A geared motor's shaft turns at up to 2,300 rpm and needs a running surface for the 14 mm lip seal that keeps gear grease out of the motor. The shaft itself is only 12.01 mm there, because the cutter for its pinion runs out over it. Measured from the pinion's rear face, the lip runs from 0.5 to 1.3 mm and a ball bearing's inner ring begins at 3.1 mm; the finished shaft is pushed through the seal with the bearing end first. The load is the seal's drag alone, in grease, and 160 pieces are needed a year.

A rubber lip wears a soft shaft, and here it slides at π × 14 mm × 2,300 / 60 = 1.7 m/s. So the sleeve is 42CrMo4, turned, hardened to 50 HRC, and ground on the land and in the bore.

It fills the 3.1 mm between pinion and bearing. The 14 mm land covers the first 1.9 mm, which leaves 0.5 mm before the lip and 0.6 mm after it. From there a cone falls to 13.2 mm. This end enters the seal first and opens the lip gently, where a square edge could cut it.

The bore is 12.04 mm, 0.03 over the shaft, for retaining compound. The wall is only 1 mm, so a press fit would swell the ground land.

The part in CadQuery (millimetres):

```python
"""Seal sleeve. z runs from the geared motor's output face toward the bearing: the rear face of the pinion, called the sun below, is at z = 38.9, and the bearing's inner ring at 42."""

import cadquery as cq

BALL_SEAT = 0.01
RING_BOND = 0.03
LEG_RING = (18, 38.5)
SHAFT_D = 12
SEAL_D = 14
SEAL_W = 3
SEAL_LEAD = (13.2, 1.2)  # the cone that opens the seal's lip: its small end and its length
FAST_PLANET = (33.5, 38.5)
FAST_SUN = (FAST_PLANET[0] + 0.2, FAST_PLANET[1] + 0.4)  # it runs on past its planets, so that their teeth clear the seal sleeve behind it

wall = LEG_RING[1] + 0.5


def seal_sleeve_profile():
    """The leg shaft's seal land. It goes on behind the sun, so that the hob runs out free."""
    bore, start = SHAFT_D + BALL_SEAT + RING_BOND, FAST_SUN[1]
    (small, length), end = SEAL_LEAD, wall + SEAL_W
    return [
        (bore / 2, start),
        (SEAL_D / 2, start),
        (SEAL_D / 2, end - length),
        (small / 2, end),
        (bore / 2, end),
    ]


profile = seal_sleeve_profile()

result = cq.Workplane("XZ").polyline(profile).close().revolve(360, (0, 0, 0), (0, 1, 0))
```
